A small hand-wash tank sits in a V-shaped seat in the shoulder of a sprayer's main tank. Its weight rests on the seat; this part stops it from falling outward.

Datum: the line where the two mounting planes cross, at the tanks' middle.
- Level plane, on the main tank: two M8 inserts, 60 mm inward, 55 mm to each side.
- Upright plane, on the small tank's back: two M8 inserts, 60 mm down, 55 mm to each side.
- Behind the upright plane the main tank's wall is only 14 mm away.
- The small tank must be free to settle by 3 mm up or down before it is tightened.
- Full, it weighs 18 kg; allow 3 g outward.
- Outdoors, wet. 150 a year.

Two planes at a right angle call for a simple angle bracket. I cut it by laser from S355 and fold it once, 150 mm wide. Against the wet it is then powder coated, with the faces that the bolts clamp masked.

The 14 mm gap limits the thickness: 4 mm of plate and a 5.3 mm bolt head leave 4.7 mm to the tank's wall. The outward pull is 18 × 9.81 × 3 = 530 N. On a 60 mm lever it makes 32 N m at the level leg's bolts, where the plate less its two holes has a modulus of 352 mm³. That is about 90 MPa.

The upright leg has slots, 15 × 9 mm and long side up, which give an M8 bolt 3.5 mm each way. The small tank can thus settle on its seat instead of hanging on the bolts. The level leg has plain 9 mm holes.

CAD program (FreeCAD, mm):

```python
"""Wash tank bracket. Holds the hand-wash tank in its seat by blind bosses on both tanks; the slots let it settle there.

x runs from the tanks' middle, y from the sprayer's middle (outward is -y) and z up from the floor.
The brief's datum, where the two mounting planes cross, lies at y = -295, z = 1450.
"""

import math

import FreeCAD as App
import Part
from FreeCAD import Vector

TANK_TOP = 1440
BOSS_H = 10
WASH_BACK = -305
WASH_BOSS = (55, 1390)
BRACKET_W = 150
BRACKET_T = 4
BRACKET_Y = -235
SIDES = (-1, 1)


def bent_section(x, y_end, y_face, z_top, z_end, t, radius):
    """The section of a bent sheet, square to x, with the inner radius of its bend."""
    r = radius + t
    y, z = y_face + r, z_top - r  # the middle of the bend
    c = math.sqrt(0.5)
    outer = Part.Arc(Vector(x, y, z_top), Vector(x, y - r * c, z + r * c), Vector(x, y_face, z))
    inner = Part.Arc(Vector(x, y_face + t, z), Vector(x, y - radius * c, z + radius * c), Vector(x, y, z_top - t))
    return Part.Face(Part.Wire([
        Part.LineSegment(Vector(x, y_end, z_top), Vector(x, y, z_top)).toShape(),
        outer.toShape(),
        Part.LineSegment(Vector(x, y_face, z), Vector(x, y_face, z_end)).toShape(),
        Part.LineSegment(Vector(x, y_face, z_end), Vector(x, y_face + t, z_end)).toShape(),
        Part.LineSegment(Vector(x, y_face + t, z_end), Vector(x, y_face + t, z)).toShape(),
        inner.toShape(),
        Part.LineSegment(Vector(x, y, z_top - t), Vector(x, y_end, z_top - t)).toShape(),
        Part.LineSegment(Vector(x, y_end, z_top - t), Vector(x, y_end, z_top)).toShape(),
    ]))


def slot(x, y, z, length, width, depth):
    """An upright slot around (x, z), cut from y inward."""
    r = width / 2
    h = length / 2 - r
    return Part.Face(Part.Wire([
        Part.LineSegment(Vector(x + r, y, z - h), Vector(x + r, y, z + h)).toShape(),
        Part.Arc(Vector(x + r, y, z + h), Vector(x, y, z + h + r), Vector(x - r, y, z + h)).toShape(),
        Part.LineSegment(Vector(x - r, y, z + h), Vector(x - r, y, z - h)).toShape(),
        Part.Arc(Vector(x - r, y, z - h), Vector(x, y, z - h - r), Vector(x + r, y, z - h)).toShape(),
    ])).extrude(Vector(0, depth, 0))


BRACKET_FACE, BRACKET_TOP = WASH_BACK + BOSS_H, TANK_TOP + BOSS_H + BRACKET_T

(x, z), t = WASH_BOSS, BRACKET_T
y_end = BRACKET_Y + 18
section = bent_section(-BRACKET_W / 2, y_end, BRACKET_FACE, BRACKET_TOP, z - 22, t, t)
bracket = section.extrude(Vector(BRACKET_W, 0, 0))

# the two free corners of the top flange
corners = [e for e in bracket.Edges if abs(e.CenterOfMass.y - y_end) < 0.01 and abs(e.Length - t) < 0.01]
bracket = bracket.makeFillet(10, corners)

for side in SIDES:
    bracket = bracket.cut(slot(side * x, BRACKET_FACE, z, 15, 9, t))
    bracket = bracket.cut(Part.makeCylinder(9 / 2, t, Vector(side * x, BRACKET_Y, BRACKET_TOP - t)))

result = bracket
Part.show(result)
```
